Staff take a centrifuge's rotor out for sterilising without any tool. What holds it down is this part, turned by bare hand.

Take the top face of the rotor's aluminium hub as datum, on the axis. The hub is 26 mm across with a 9 mm bore. A stainless M8 stud, pitch 1.25, stands 10 mm out of it. Round the hub the rotor's plastic boss rises 2 mm, with an opening of 22 mm; the clamping force must not go into that plastic.

The part is tightened to 2 N m, which clamps with about 2 / (0.2 x 0.008) = 1,250 N. It then spins at 6,800 rpm. Tubes lean in over it: keep within 17.5 mm of the axis, up to 16 mm above the datum.

It meets spilt samples, 70% ethanol and steam at 121 °C. Yearly number: 2,000.

The hand sets the diameter. On a 32 mm rim, 2 N m takes 2 / 0.016 = 125 N along the rim, to be tested with staff. A smaller rim would need more, and the leaning tubes allow only 1.5 mm more radius.

On a smooth rim a bare hand won't reach 2 N m. At a friction of about 0.4, thumb and fingers must pinch with 125 / (2 x 0.4) = 156 N. A strong pinch gives about 100 N, so the hand slips near 1.3 N m, and sooner when wet. So the rim has eight flutes along its whole height, 7 mm wide and 2 mm deep, for the fingers to push against.

A flute's side climbs 2 mm in 3.5 mm, or about 30°, and friction adds 22°. There each newton of pinch gives tan 52° = 1.28 N along the rim, against 0.4 N on the smooth lands between. With half the pinch on each, the hand needs 125 / (1.28 + 0.4) = 74 N, which a strong pinch gives. Wet hands grip less, so the test with staff includes them.

A neck 20 mm across and 3 mm long reaches through the boss's 22 mm opening. It lands on the hub while the wide part stays 1 mm above the plastic, so all the clamping force goes into metal. The neck bears 1,250 / 250 = 5 MPa.

The nut is 15 mm high, so it covers the stud's 10 mm and uses all of that thread. The thread runs right through and leaves no blind hole to hold liquid. Rim edges are chamfered 1 mm for the fingers, and the flutes' edges are brushed round.

It is turned from 6061-T6 aluminium, and a 9 mm cutter mills the flutes along the axis. The aluminium is light, stands the steriliser, and avoids stainless on stainless, which tends to seize in a thread.

CAD program (build123d, mm):

```python
"""Rotor nut."""

from build123d import *

STUD_D = 8
NUT_D, NUT_H, NECK_D, NECK_H = 32, 15, 20, 3
FLUTES, FLUTE_D, FLUTE_DEPTH = 8, 9, 2  # the cutter's diameter; it leaves flutes 7 wide


def turned(points, radius=0, rounded=()):
    """The outline (r, z) revolved about z, with the listed corners rounded."""
    with BuildPart() as body:
        with BuildSketch(Plane.XZ) as outline:
            Polygon(*points, align=None)
            if rounded:
                fillet([outline.vertices().sort_by_distance((*points[k], 0))[0] for k in rounded], radius)
        revolve(axis=Axis.Z)
    return body.part


r = NUT_D / 2

with BuildPart() as nut:
    add(turned([(STUD_D / 2, 0), (NECK_D / 2, 0), (NECK_D / 2, NECK_H), (r - 1, NECK_H), (r, NECK_H + 1), (r, NUT_H - 1), (r - 1, NUT_H), (STUD_D / 2, NUT_H)]))
    with PolarLocations(r - FLUTE_DEPTH + FLUTE_D / 2, FLUTES):  # for the fingers to push against
        Hole(FLUTE_D / 2)

result = nut.part
```
